In a drone's steadied camera, this bracket links the yaw motor to the roll motor and turns with the yaw axis, 150° each way.

Datum: camera centre; x forward, z up.

- Yaw motor: 24 mm across, its rotor's face at z = 32 looking down, on the z axis.
- Roll motor: the same size, its fixed face at x = −45 looking back, on the x axis.
- Both have M2 threads at y = ±7 and a 5 mm hollow shaft. Camera leads pass through both shafts and must be able to run on through the bracket.
- A fixed hood lies above z = 33.
- Carries about 0.1 kg: two motors, a second bracket and the camera. Motor torque is 0.03 N m.
- Must not shake the picture. Outdoors.
- 100 a year.

Two motor faces at right angles, 32 mm above and 45 mm behind the camera, call for a plain elbow. I make it of two flat plates, 3 mm thick and 20 mm wide, each with a round end centred on its motor. The upper plate's top is the motor's face at z = 32, so it turns 1 mm below the hood.

Each plate has a 5 mm hole in line with the hollow shaft, for the leads, and two 2.2 mm holes for the M2 screws.

The load is light: 0.1 kg at 45 mm makes 0.044 N m. Across its three holes the plate has 16 mm³, so the stress is about 3 MPa, and the thickness serves stiffness more than strength. Printed in PA12, at about 1700 MPa, the elbow would bend enough between the two motors to let the camera sag by 0.9 mm, so it would swing at about 16 Hz. The gimbal's motors correct the picture in that same range and could keep the swing going. Aluminium, at about 69 000 MPa, is 40 times as stiff: the sag is 0.02 mm and the elbow swings at about 100 Hz, well above that range. The outer corner is rounded to 4 mm.

So I make it of aluminium. At 100 a year it needs no mould either: it is sawn from 60 × 60 × 3 mm angle, rounded at its ends, drilled, and anodised for use outdoors. It weighs about 14 g, where PA12 would weigh 5 g, which is little beside the 0.1 kg it carries. The edges of the lead holes are rounded to 0.5 mm before anodising, so that the metal doesn't chafe the leads as the camera turns.

CAD program (CadQuery, mm):

```python
"""Yaw arm, from 60 x 60 x 3 aluminium angle, anodised."""

import cadquery as cq

GIMBAL_H = 12
GIMBAL_SCREW = 7
GIMBAL_ARM_T = 3
YAW_FACE = 32
ROLL_FACE = 33
SIDES = (1, -1)
M2_HOLE = 2.2
LEAD_HOLE_R, LEAD_EDGE = 2.5, 0.5  # rounded edges spare the leads
GIMBAL_HOLES = [(0, way * GIMBAL_SCREW) for way in SIDES]
drop = YAW_FACE
back = ROLL_FACE + GIMBAL_H

arm = cq.Workplane()
for plane, run in (
    (cq.Plane((0, 0, drop - GIMBAL_ARM_T), (-1, 0, 0), (0, 0, 1)), back + GIMBAL_ARM_T),
    (cq.Plane((-back - GIMBAL_ARM_T, 0, 0), (0, 0, 1), (1, 0, 0)), drop),
):
    leg = (
        cq.Workplane(plane)
        .moveTo(0, 10)
        .lineTo(run, 10)
        .lineTo(run, -10)
        .lineTo(0, -10)
        .threePointArc((-10, 0), (0, 10))
        .close()
        .moveTo(0, 0)
        .circle(LEAD_HOLE_R)
        .pushPoints(GIMBAL_HOLES)
        .circle(M2_HOLE / 2)
        .extrude(GIMBAL_ARM_T)
    )
    arm = arm.add(leg) if not arm.vals() else arm.union(leg)

arm = arm.edges("|Y and <X and >Z").fillet(GIMBAL_ARM_T + 1)
arm = (
    arm.edges("%CIRCLE")
    .filter(lambda e: abs(e.radius() - LEAD_HOLE_R) < 0.01)
    .fillet(LEAD_EDGE)
)

result = arm
```
